A micro servo hangs in this case, output down, in the head of a small robot arm. A lid closes the case from above and fixes it to the head. Datum: the output's axis at the lid's joint; x to the rear, z up.

- Servo body: 22.8 × 12.2 mm, x −16.7 to 6.1. Its ears are 2.5 mm thick with undersides at z −5.5, holes at x −19.2 and 8.6, and tips at x −21.45 and 10.85. The collar ends at z −13.8.
- An 8 mm coupling neck turns on the axis below the collar; its disc starts at z −20.6.
- The lid covers x −21.5 to 12.9, y ±19.9, with two 4.5 mm posts at y ±11 on x 0.
- Frames stand at y ±20.1. Each has a window over x ±20.3, z −24.3 to 0.3, through which add-ons reach the case.
- Each side offers two standard 4.9 mm pin holes for add-ons, at x −16, z −4 and −12.
- Stall torque 0.18 N m.
- 10,000 a year.

The servo's front ear reaches to 0.05 mm from the lid's edge, so no wall fits in front of it. The front wall is notched there, and a post that grows out of it carries the ear. A second post carries the rear ear, with a rib behind it. Both rise from the floor to z −5.5 and have pilot holes 7.8 mm deep for tapping screws put in from above.

The case is a drafted ABS tray with 1.5 mm walls, moulded because the posts, wells and pin bosses then cost nothing extra. It is 17.8 mm deep, which leaves 2.5 mm under the servo's collar and 2.8 mm over the coupling's disc. An 8.6 mm hole lets the neck through with 0.3 mm all round.

Two screws go up through wells at y ±11 into the lid's posts. At stall they share 0.18 / 0.022 = 8 N each, and the posts' ends sit 0.8 mm deep in the wells to take it. One slide a side forms the add-on holes.

The model, in FreeCAD:

```python
"""Claw case."""

import math

import FreeCAD as App
import Part
from FreeCAD import Vector

X, Y, Z = Vector(1, 0, 0), Vector(0, 1, 0), Vector(0, 0, 1)
BOTH = (-1, 1)
PITCH = 8
BEAM_W = 7.4
HOLE = 4.9
CBORE = 6.2
SEAT = 3.2  # from a hole's middle to the floor of its counterbores
DRAFT = 0.6
SHUT_OFF = 3
LEAN = math.tan(math.radians(DRAFT))
WALL = 1.5
BOSS = 8.2
CASE_EDGE = 0.9
WELL_TUBE, WELL_D, SCREW_PASS, SCREW_SEAT = 7, 4.8, 2.4, 2  # for ST2.2 screws
POST_D, PILOT_D, SPIGOT = 4.4, 1.7, 0.8
EAR_PILOT_DEEP = 7.8  # in the posts under a small servo's ears, for ST2.2 x 9.5

# Catalogue sizes of a hobby servo
SERVO_LENGTH, SERVO_EAR_HOLES, SERVO_AXIS = 22.8, 27.8, 6.1
EAR_T = 2.5

# The seam lies on z = 0 and the floor below it; depths count from the seam.
CLAW_EARS = -3
CLAW_OUTLINE = (-21.5, 12.9, -19.9, 19.9)
CLAW_CORNER = 2
CLAW_DEPTH = 17.8
CLAW_SCREWS = ((0, -11), (0, 11))
SIDE_X, SIDE_Y, SIDE_DEPTHS = -16, 16, (4, 12)


def drafted_block(x, y, size_x, size_y, z0, z1, angle=DRAFT):
    """A rectangle drawn from z0 to z1, narrowing by the draft."""
    high = abs(z1 - z0)
    lean = high * math.tan(math.radians(angle))
    a, b = size_x / 2, size_y / 2
    block = Part.makeWedge(-a, 0, -b, -b + lean, -a + lean, a, high, b, b - lean, a - lean)
    block.rotate(Vector(0, 0, 0), X, 90 if z1 > z0 else -90)
    block.translate(Vector(x, y, z0))
    return block


def drafted_disc(d, x, y, z0, z1):
    """A disc drawn from z0 to z1, narrowing by the draft."""
    high = abs(z1 - z0)
    return Part.makeCone(d / 2, d / 2 - high * LEAN, high, Vector(x, y, z0), Vector(0, 0, z1 - z0))


def drafted_outline(inset, depth):
    """The case's outline, inset and drawn down from the seam; its round corners are cones."""
    x0, x1, y0, y1 = CLAW_OUTLINE
    x0, x1, y0, y1 = x0 + inset, x1 - inset, y0 + inset, y1 - inset
    r = CLAW_CORNER - inset
    lean = depth * LEAN
    long_x = Part.Face(Part.makePolygon([
        Vector(x0, y0 + r, 0), Vector(x1, y0 + r, 0),
        Vector(x1 - lean, y0 + r, -depth), Vector(x0 + lean, y0 + r, -depth),
        Vector(x0, y0 + r, 0)])).extrude(Vector(0, y1 - y0 - 2 * r, 0))
    long_y = Part.Face(Part.makePolygon([
        Vector(x0 + r, y0, 0), Vector(x0 + r, y1, 0),
        Vector(x0 + r, y1 - lean, -depth), Vector(x0 + r, y0 + lean, -depth),
        Vector(x0 + r, y0, 0)])).extrude(Vector(x1 - x0 - 2 * r, 0, 0))
    corners = []
    for x, y, turn in ((x1 - r, y1 - r, 0), (x0 + r, y1 - r, 90), (x0 + r, y0 + r, 180), (x1 - r, y0 + r, 270)):
        corner = Part.makeCone(r - lean, r, depth, Vector(x, y, -depth), Z, 90)
        corner.rotate(Vector(x, y, 0), Z, turn)
        corners.append(corner)
    return long_x.multiFuse([long_y] + corners).removeSplitter()


def side_hole(at, way):
    """A pin hole and its counterbore, which opens toward `way`."""
    end = SEAT + 0.3
    r = HOLE / 2 - 0.02
    return [Part.makeCone(r, r + (SEAT + end) * LEAN, SEAT + end, at - way * end, way),
            Part.makeCone(CBORE / 2, CBORE / 2 + PITCH * LEAN, PITCH - SEAT, at + way * SEAT, way)]


# A drafted tray
outside = drafted_outline(0, CLAW_DEPTH)
outside = outside.makeFillet(CASE_EDGE, [e for e in outside.Edges if e.CenterOfMass.z < -CLAW_DEPTH + 0.01])
case = outside.cut(drafted_outline(WALL, CLAW_DEPTH - WALL))

# Bosses for its pin holes, each as tall as its upper hole needs, and a rib from the floor
top = SIDE_DEPTHS[0]
bosses = [drafted_block(SIDE_X, s * (SIDE_Y + (PITCH / 2 - SEAT) / 2),
                        BOSS + 2 * LEAN * (CLAW_DEPTH - top), PITCH / 2 + SEAT,
                        -CLAW_DEPTH, BEAM_W / 2 - top) for s in BOTH]
bosses.append(drafted_block(11.2, 0, 2, POST_D + 0.1, -CLAW_DEPTH, CLAW_EARS - EAR_T))
inside = drafted_outline(WALL / 2, CLAW_DEPTH - WALL / 2)
tubes = [drafted_disc(WELL_TUBE + 2 * LEAN * CLAW_DEPTH, x, y, WALL / 2 - CLAW_DEPTH, 0) for x, y in CLAW_SCREWS]
case = case.multiFuse([boss.common(inside) for boss in bosses] + tubes).removeSplitter()

# The notch in the rim, the pin holes and the screw wells
notch_deep = 12.1
flare = 2 * math.tan(math.radians(SHUT_OFF)) * notch_deep
cuts = [drafted_block(-21, 0, 3 + flare, 12.8 + flare, 0, -notch_deep, SHUT_OFF)]
for depth in SIDE_DEPTHS:
    for s in BOTH:
        cuts += side_hole(Vector(SIDE_X, SIDE_Y * s, -depth), Y * s)
out = CLAW_DEPTH + 3
for x, y in CLAW_SCREWS:
    cuts.append(drafted_disc(WELL_D + 2 * LEAN * out, x, y, -out, -SCREW_SEAT))
    cuts.append(Part.makeCylinder(POST_D / 2 + 0.1, 2 * SPIGOT, Vector(x, y, -SPIGOT)))
    cuts.append(Part.makeCylinder(SCREW_PASS / 2, 4 * SCREW_SEAT, Vector(x, y, -2 * SCREW_SEAT)))
for tool in cuts:
    case = case.cut(tool)

# From the case's floor up to the ears of the servo that hangs in it
ear_places = [SERVO_AXIS - SERVO_LENGTH / 2 + s * SERVO_EAR_HOLES / 2 for s in BOTH]
ear_size = SERVO_EAR_HOLES - SERVO_LENGTH - 0.6
ears = CLAW_EARS - EAR_T
case = case.multiFuse([drafted_block(x, 0, ear_size, POST_D + 0.2, WALL / 2 - CLAW_DEPTH, ears)
                       for x in ear_places]).removeSplitter()
for x in ear_places:
    case = case.cut(drafted_disc(PILOT_D + 0.05, x, 0, ears, ears - EAR_PILOT_DEEP))
case = case.cut(drafted_disc(PITCH + 0.6, 0, 0, WALL - CLAW_DEPTH, -CLAW_DEPTH))

result = case.removeSplitter()
Part.show(result)
```
